Antennas and a camera ride on a 20 × 20 mm crossbar above a small workboat, and two of these carry it, one on each rail; that makes four a year. From the rail's top face, a fairing reaches 168 mm up, and the crossbar should clear it by at least 80 mm. The rail is 20 mm wide, and an M5 screw comes up through it on the post's axis and stands 8 mm proud. Brackets join the post to rail and crossbar. A grab line may pull the starboard one with 277 N forward and 160 N up, 245 mm above the rail; a brace props that post 140 mm up. A 3 mm antenna cable has to come down it, protected. Expect spray and sun.

Slotted 20 × 20 mm profile in 6063-T6 matches the rail's width. Its slots take the nuts of brackets and brace at any height, and one slot, 6.2 mm wide at its mouth, shelters the 3 mm cable.

A length of 268 mm puts the crossbar 100 mm above the fairing. The foot's core is tapped M5 to 14 mm, so the screw's 8 mm engage fully and cannot bottom. The top needs no thread, because brackets hold the crossbar.

Above the brace, the grab line bends the post with 277 × (245 - 140) = 29 N m. Divided by 733 mm³ that is 40 MPa, against a yield of 170. Both posts are cut alike, although only one is pulled this way.

CAD program (OpenSCAD, mm):

```openscad
// Post.

$fn = 96;
eps = 0.01;

TAP_DRILL = 4.2;  // M5
PROFILE = 20;
HALF = PROFILE / 2;
SLOT = [[3.1, HALF + eps], [3.1, 8.2], [5.5, 8.2], [5.5, 6.56], [2.84, 3.9]];
END_THREAD = 14;
POST_L = 268;

module profile_section() {
    difference() {
        offset(r = 1) square(PROFILE - 2, center = true);
        for (a = [0:90:270])
            rotate(a)
                polygon(concat(
                    [for (p = SLOT) [-p[0], p[1]]],
                    [for (i = [len(SLOT) - 1:-1:0]) SLOT[i]]
                ));
        circle(d = TAP_DRILL);
    }
}

// A length of profile along z, tapped M5 at these ends.
module make_member(length, tapped = []) {
    difference() {
        linear_extrude(length) profile_section();
        for (end = tapped)
            translate([0, 0, end])
                cylinder(r = 2.5, h = 2 * END_THREAD, center = true);
    }
}

make_member(POST_L, tapped = [0]);
```
